This part carries everything under the nose of a floor-cleaning robot. Heights are from the floor, and distances run forward from the body's centre. It hangs from four M5 studs, 140 forward and 90 and 128.5 mm each side, under a base plate at 150. Below it sits a caster with its top face at 56 and four M4 holes on a 32 mm square, 188 forward. A brush motor stands with its shaft 198 forward and 165 to the right. An edge sensor stands 222 forward and 157 to the right, turned 22° to the right, on two M3 screws 14 mm apart. Four M5 battery screws in the base plate, 179 and 199 forward and 90 each side, are driven from below. A sprung bumper slides fore and aft on two 8 mm pins, 60 each side at height 80, and needs long guidance. Three distance sensors, at 0 and 118 each side, and two switches, at 84 each side, face forward from a plane at 219. Two magnetic side covers seat 190 out, 178 forward, at height 74. The caster puts in 200 N, doubled at thresholds. Floors are wet. 4,000 are needed a year.

Many units must hold their places to one another, so I make one folded tray of 4 mm mild steel, laser cut and powder coated against the wet. Its floor lies at the caster's height. The front wall takes sensors and switches. The back wall rises to the base plate and folds over into a flange for the studs.

The bumper pins pass through both walls. A bush in the front wall and a 13 × 8.3 mm slot in the back one guide them over about 62 mm, and the slot's width lets the bumper rock when a corner is hit.

With the caster turned forward, 400 N acts 47 mm from the back wall. Across 274 mm of net width that is 18,800 / 730 = 26 MPa, so stiffness, not strength, asks for 4 mm. Short side walls give the covers' magnets steel to hold, with a 4.2 mm hole for a locating peg.

The part in CadQuery (millimetres):

```python
"""Nose bracket. z = 0 is the floor; forward is -y, and the robot's right is -x."""

import math
import cadquery as cq

X, Y, Z = cq.Vector(1, 0, 0), cq.Vector(0, 1, 0), cq.Vector(0, 0, 1)
SIDES = (1, -1)
CLEAR = {3: 3.4, 4: 4.5, 5: 5.5, 6: 6.6}
PEG_D = 4
SKIRT_MAGNETS = [(-178, 74), (-61, 96), (-38.5, 63)]
BASE_Z = 150
NOSE_Z, NOSE_T, NOSE_Y, NOSE_SIDE = 56, 4, (-219, -154), 190
NOSE_TOP = NOSE_Z + NOSE_T
BUMPER_PIN = (60, 80)
VANE_X = 84
SWITCH_PITCH = 20
PIN_SLOT = (13, 8.3)  # each pin's tail runs in the back wall, 62 behind its bush
NOSE_HALF, NOSE_STUDS = 150, [(s * x, -140) for s in SIDES for x in (128.5, 90)]
BATTERY_SCREWS = [(s * 90, y) for y in (-199, -179) for s in SIDES]  # in the base plate above; each is reached through a hole in this floor
CASTER_Y = -188
CASTER_PITCH = 32
BRUSH_AT = (-165, -198)
BRUSH_SCREWS = [(dx, s * 9) for dx in (-9, 18) for s in SIDES]
SCANNER_X = (-118, 0, 118)
SCANNER_Z = 77
EDGE_AT = (-157, -222)
EDGE_TURN = -22


def both(half):
    """A symmetric outline from its +x half."""
    return half + [(-x, y) for x, y in half[::-1]]


def about(middle, size):
    return middle - size / 2, middle + size / 2


def at_y(y):
    """Workplane with x and z as drawn; it extrudes toward -y."""
    return cq.Workplane("XZ", origin=(0, y, 0))


def at_z(z):
    return cq.Workplane("XY", origin=(0, 0, z))


def flange(a, b, out, up, leg, t):
    """A bend and its leg on the sheet's edge a to b. The edge is on the face that looks up, the way that it folds; the inside radius is t."""
    normal = out.cross(up)
    length = (cq.Vector(*b) - cq.Vector(*a)).dot(normal)
    mid = math.sqrt(0.5)
    return (
        cq.Workplane(cq.Plane(origin=a, xDir=out, normal=normal))
        .moveTo(0, 0)
        .threePointArc((t * mid, t - t * mid), (t, t))
        .lineTo(t, leg - t)
        .lineTo(2 * t, leg - t)
        .lineTo(2 * t, t)
        .threePointArc((2 * t * mid, t - 2 * t * mid), (0, -t))
        .close()
        .extrude(length)
    )


def edge_screws():
    turn = math.radians(EDGE_TURN)
    return [(EDGE_AT[0] + s * 7 * math.cos(turn), EDGE_AT[1] + s * 7 * math.sin(turn)) for s in SIDES]


def scanner_screws():
    return [(q, SCANNER_Z + 11) for x in SCANNER_X for q in about(x, 24)]


def switch_screws():
    return [(s * VANE_X, z) for s in SIDES for z in about(BUMPER_PIN[1], SWITCH_PITCH)]


t, corner = NOSE_T, 2 * NOSE_T
front, back, side, top = NOSE_Y[0] + corner, NOSE_Y[1] - corner, NOSE_SIDE - corner, NOSE_TOP
magnet_y, magnet_z = SKIRT_MAGNETS[0]
bumper_pins = [(s * BUMPER_PIN[0], BUMPER_PIN[1]) for s in SIDES]
brush_screws = [(BRUSH_AT[0] + x, BRUSH_AT[1] + y) for x, y in BRUSH_SCREWS]

body = (
    at_z(NOSE_Z)
    .polyline(both([(138, front), (138, front + 2), (142, front + 2), (142, -234), (168, -227), (side, -211), (side, back)]))
    .close()
    .extrude(t)
    .union(flange((-138, front, top), (138, front, top), -Y, Z, 44, t))
    .union(flange((-NOSE_HALF, back, top), (NOSE_HALF, back, top), Y, Z, BASE_Z - NOSE_Z - corner, t))
    .union(flange((-NOSE_HALF, NOSE_Y[1], BASE_Z - corner), (NOSE_HALF, NOSE_Y[1], BASE_Z - corner), Z, Y, 27, t))
)
for s in SIDES:
    body = body.union(flange((s * side, magnet_y - 12, top), (s * side, back, top), X * s, Z, magnet_z + 9 - NOSE_Z, t))
    body = body.cut(
        cq.Workplane("YZ", origin=(s * NOSE_SIDE, 0, 0))
        .moveTo(magnet_y + 12, magnet_z)
        .circle((PEG_D + 0.2) / 2)
        .extrude(-s * t)
    )

result = (
    body
    .cut(at_z(BASE_Z).pushPoints(NOSE_STUDS).circle(CLEAR[5] / 2).extrude(-t))
    .cut(at_z(NOSE_Z).pushPoints(BATTERY_SCREWS).circle(11 / 2).extrude(t))
    .cut(at_z(NOSE_Z).center(0, CASTER_Y).rarray(CASTER_PITCH, CASTER_PITCH, 2, 2).circle(CLEAR[4] / 2).extrude(t))
    .cut(at_z(NOSE_Z).pushPoints([BRUSH_AT]).circle(10 / 2).extrude(t))
    .cut(at_z(NOSE_Z).pushPoints(brush_screws + edge_screws()).circle(CLEAR[3] / 2).extrude(t))
    .cut(at_y(NOSE_Y[0]).pushPoints(scanner_screws() + switch_screws()).circle(3 / 2).extrude(-t))
    .cut(at_y(NOSE_Y[0]).pushPoints(bumper_pins).circle(10 / 2).extrude(-t))
    .cut(at_y(NOSE_Y[1]).pushPoints(bumper_pins).slot2D(*PIN_SLOT).extrude(t))
)
```
